The tray carries a 200 mm square rack, 2.6 kg loaded, in and out of a tunnel 316 mm wide. Origin: rack centre at the tray's underside, y rearward.

- Two supports, 6 x 110 mm, at x ±104: M3 at y ±40, ±50. Their threads may be 0.5 mm off, because the rails place them.
- Drive bracket at x 0: M3 at y 80 and 96, under the rack. It sets the tray's position.
- Eight tapped M3 posts, 6 mm in diameter, stand on top at (±116, ±111), (0, ±111), (±116, 0).
- A waste trough, 26 wide, x -97 to 131, stands on top at y 131. Its spigot, 216 x 14 mm with round ends, goes 3 mm down, centred at x 17.

The deck is 3 mm below, with screw heads 1.65 mm high. At home, the base ends at y -155. Expect spills and wiping. 100 a year.

A flat sheet is enough. It is 304 x 288 mm, 3 mm 5052, laser cut, countersunk and powder coated, with 6 mm free on each side in the tunnel. If only the 110 mm strip between the supports carried the rack's 26 N as a central load, it would sag 0.28 mm over the 208 mm span.

The fixings differ on purpose. The two drive screws are countersunk from above: they place the tray, and the rack stands flat over them. The eight support screws have 4.2 mm holes, so each support can settle where its rail puts it before it is tightened. They lie outside the rack's edge, so their heads may stand proud.

The posts' screws are countersunk from below, because the deck's screw heads pass only 1.35 mm under the tray. The trough's slot is 216.6 x 14.6 mm, 0.3 mm clear all round, and leaves 5.7 mm to the rear edge.

The part in CadQuery (millimetres):

```python
"""Tray."""

import cadquery as cq

CLEAR = {2: 2.2, 3: 3.4, 4: 4.5, 5: 5.5}
LOOSE = 4.2  # for an M3 whose thread may stand 0.5 off, across bends or between guides
SUNK_HEAD = {3: 6.72, 4: 8.96}  # ISO 10642
SIDES = (-1, 1)
PLATE = 3
SLOT_X = 104
TRAY_Y = -185
TRAY_SIZE = (304, 288)
POSTS = [(116 * a, 111 * b) for a in (-1, 0, 1) for b in (-1, 0, 1) if a or b]
TROUGH_ENDS = (-97, 131)
TROUGH_W = 26
TROUGH_INSET = 6
TROUGH_Y = (TRAY_SIZE[1] - TROUGH_W) / 2
RUNNER_HOLES = (-50, -40, 40, 50)
NUT_Y = -97
NUT_FIN_HOLES = (-8, 8)


def carrier_screws():
    """Button heads in loose holes: they are tightened last, with the runners where their rails put them."""
    return [(s * SLOT_X, y) for s in SIDES for y in RUNNER_HOLES]


def tray_screws():
    """Countersunk, under the rack: they place the tray on the nut's bracket."""
    return [(0, NUT_Y - TRAY_Y + y) for y in NUT_FIN_HOLES]


trough_inset = TROUGH_INSET - 0.3

tray = (
    cq.Workplane("XY")
    .box(*TRAY_SIZE, PLATE, centered=(True, True, False))
    .edges("|Z")
    .fillet(5)
    .faces(">Z")
    .workplane(origin=(0, 0, 0))
    .pushPoints([(sum(TROUGH_ENDS) / 2, TROUGH_Y)])
    .slot2D(TROUGH_ENDS[1] - TROUGH_ENDS[0] - 2 * trough_inset, TROUGH_W - 2 * trough_inset)
    .cutThruAll()
    .pushPoints(carrier_screws())
    .hole(LOOSE)
    .pushPoints(tray_screws())
    .cskHole(CLEAR[3], SUNK_HEAD[3], 90)
    .faces("<Z")
    .workplane(origin=(0, 0, 0))
    .pushPoints(POSTS)
    .cskHole(CLEAR[3], SUNK_HEAD[3], 90)
)

result = tray
```
